Please design the floor of a small robot's head. It carries a servo that hangs downward and drives the legs. 5,000 a year, used indoors.

Datum: centre of the head; x across, y backward.

- Above: an open shell stands on the plate, with inner side faces at x ±27.8 at the front and ±28.4 at the back, inner front face at y −33 and 3 mm front corner radii. A cover's inner face is at y 33. The plate must keep both from shifting.
- Four 3 mm tie rods come up through it at x ±25, y ±37 and clamp it to the shell; 5 mm washers bear underneath.
- Servo: output axis at y −14 pointing down, body 39.5 x 20 mm with its middle at y −4, ears against the underside, M3 holes on 48 x 10 mm, lead at the front end. It stalls at 0.28 N·m.
- Legs swing past at x ±32.

Once the shell is on, nobody can hold a nut inside.

Stall torque puts 280 / 48 = 6 N on the servo's screws at each end, so a plate 2 mm thick in ABS is enough. It's moulded, because that brings the nut pockets and locating ribs at no extra work.

The outline is 60 x 88 mm with a blunt nose, and stays 2 mm clear of the legs. Its edges are rounded. The tie-rod holes are 3.2 mm and chamfered below, where the rods enter.

The servo goes up through a 40 x 20.5 mm window with a notch at the front for its lead. On the upper face, hexagon collars 1.6 mm high stop the four nuts from turning, so the screws can be driven from below with a screwdriver alone. But the collars are open above, and a screw started from below would push a loose nut out. So a drop of cyanoacrylate gel between flank and collar fixes each nut, once its screw has drawn it down and before the shell goes on. The gel is kept off the thread, and the servo can then be changed with the shell in place.

Ribs 1.5 mm high stand inside the shell's walls, two along each side and two at each end. They locate the head while the tie rods only clamp it. The shell widens toward the back, so the rear rib on each side stands 0.3 mm further out than the front one. In line with it, the rib would be 0.3 to 0.5 mm off the wall, and the head's back could shift by 0.4 mm each way. With its outer flank at 27.8 + 0.3 = 28.1 mm from the middle, the rib clears the wall by less than 0.05 mm at its front end, and the back can shift by about 0.1 mm. The flanks of all the ribs taper by 5°, so the shell slips over them.

CAD program (build123d, mm):

```python
"""Base plate; z = 0 is its underside."""

from build123d import *

BASE_Z = 157  # height of the plate's underside over the floor in the robot; it's taken off again below
STRIDE_Y = -14  # axis of the bottom servo
LEAD_IN = 0.3  # chamfer at the mouth of a bore
PLATE_T, PLATE_EDGE, PLATE_CORNER = 2, 0.9, 1
PLATE_W, PLATE_REAR, PLATE_FRONT = 60, 40.5, 40
NOSE_W, NOSE_Y = 28, 47.5
TIE_X = 25
TIE_Y = 37
M3_CLEAR = 3.2
LIP_T, LIP_H, LIP_L = 1.2, 1.5, 24  # ribs that locate the head on the base
LIP_STEP = 0.3  # the rear side ribs stand this much further out, as the shell widens toward the back
HEAD_W = 60
HEAD_Y = 35
HEAD_CORNER = 5
WALL = 2
SIDE_WALL = 2.2  # at the face; it thins toward the back by the draft
INNER_Y = HEAD_Y - WALL
INNER_X = HEAD_W / 2 - SIDE_WALL
LED_X = 17.5
COVER_PLAY = 0.15
SERVO_L = 39.5
SERVO_W = 20
SERVO_MID = -10
EAR_PITCH = (48, 10)
GROMMET = (1.5, 4.6, 3)
SERVO_PLAY = 0.5
LEAD_NOTCH = (5, 4.2)  # beyond the grommet, and across: the lead passes the plate through it as the servo goes in
M3_NUT = (3, 5.5, 2.4)
TRAP_PLAY, TRAP_WALL, TRAP_H = 0.2, 1, 1.6  # hexagon collars that hold the servos' nuts
SIDES = (-1, 1)


def lead_in_hole(diameter, depth):
    """A hole with a chamfered mouth, at the locations that are open."""
    return CounterSinkHole(diameter / 2, diameter / 2 + LEAD_IN, depth, counter_sink_angle=90)


def ear_holes():
    return [(SERVO_MID + a * EAR_PITCH[0] / 2, b * EAR_PITCH[1] / 2) for a in SIDES for b in SIDES]


def tie_places():
    return [(a * TIE_X, b * TIE_Y) for b in SIDES for a in SIDES]


def servo_cutout():
    """Window of a standard servo, with the notches for its grommet and lead, and the four M3 holes."""
    with BuildSketch() as cut:
        with Locations((SERVO_MID, 0)):
            RectangleRounded(SERVO_L + SERVO_PLAY, SERVO_W + SERVO_PLAY, 0.5)
        with Locations((SERVO_MID + SERVO_L / 2, 0)):
            RectangleRounded(2 * GROMMET[0] + SERVO_PLAY, GROMMET[1] + SERVO_PLAY, 0.5)
            RectangleRounded(2 * (GROMMET[0] + LEAD_NOTCH[0]), LEAD_NOTCH[1], 0.5)
        with Locations(*ear_holes()):
            Circle(M3_CLEAR / 2)
    return cut.sketch


def nut_traps():
    """Hexagon collars behind a servo's four holes; a drop of glue keeps each nut in."""
    flats = M3_NUT[1] + TRAP_PLAY
    with BuildSketch() as traps:
        with Locations(*ear_holes()):
            RegularPolygon(flats / 2 + TRAP_WALL, 6, major_radius=False, rotation=30)
            RegularPolygon(flats / 2, 6, major_radius=False, rotation=30, mode=Mode.SUBTRACT)
    return traps.sketch


def plate_blank():
    """The outline with its blunt nose and rounded edge, and the holes that the tie rods enter from below."""
    with BuildPart() as plate:
        with BuildSketch() as plan:
            Polygon((-PLATE_W / 2, PLATE_REAR), (-PLATE_W / 2, -PLATE_FRONT), (-NOSE_W / 2, -NOSE_Y), (NOSE_W / 2, -NOSE_Y),
                    (PLATE_W / 2, -PLATE_FRONT), (PLATE_W / 2, PLATE_REAR), align=None)
            fillet(plan.vertices(), PLATE_CORNER)
        extrude(amount=PLATE_T)
        fillet(plate.edges().filter_by(Plane.XY), PLATE_EDGE)
        with Locations(*[Location((x, y, 0), (180, 0, 0)) for x, y in tie_places()]):
            lead_in_hole(M3_CLEAR, PLATE_T)
    return plate.part


def aim(at, z_dir, x_dir=None):
    return Location(Plane(origin=at, x_dir=x_dir, z_dir=z_dir))


STRIDE_AT = aim((0, STRIDE_Y, BASE_Z), (0, 0, -1), (0, -1, 0))

blank, cutout, traps = plate_blank(), servo_cutout(), nut_traps()
seat = Pos(0, 0, -BASE_Z) * STRIDE_AT
with BuildPart() as plate:
    add(blank)
    extrude(seat * Pos(0, 0, -PLATE_T) * traps, amount=-TRAP_H)
    extrude(seat * cutout, amount=-PLATE_T - TRAP_H, mode=Mode.SUBTRACT)
    with BuildSketch(Plane.XY.offset(PLATE_T)):
        with Locations(*[(side * (INNER_X - LIP_T / 2 + (LIP_STEP if k > 0 else 0)), k * (INNER_Y - HEAD_CORNER - LIP_L / 2)) for side in SIDES for k in SIDES]):
            Rectangle(LIP_T, LIP_L)
        with Locations(*[(side * LED_X, k * (INNER_Y - COVER_PLAY - LIP_T / 2)) for side in SIDES for k in SIDES]):
            Rectangle(LIP_L / 2, LIP_T)
    extrude(amount=LIP_H, taper=5)

result = plate.part
```
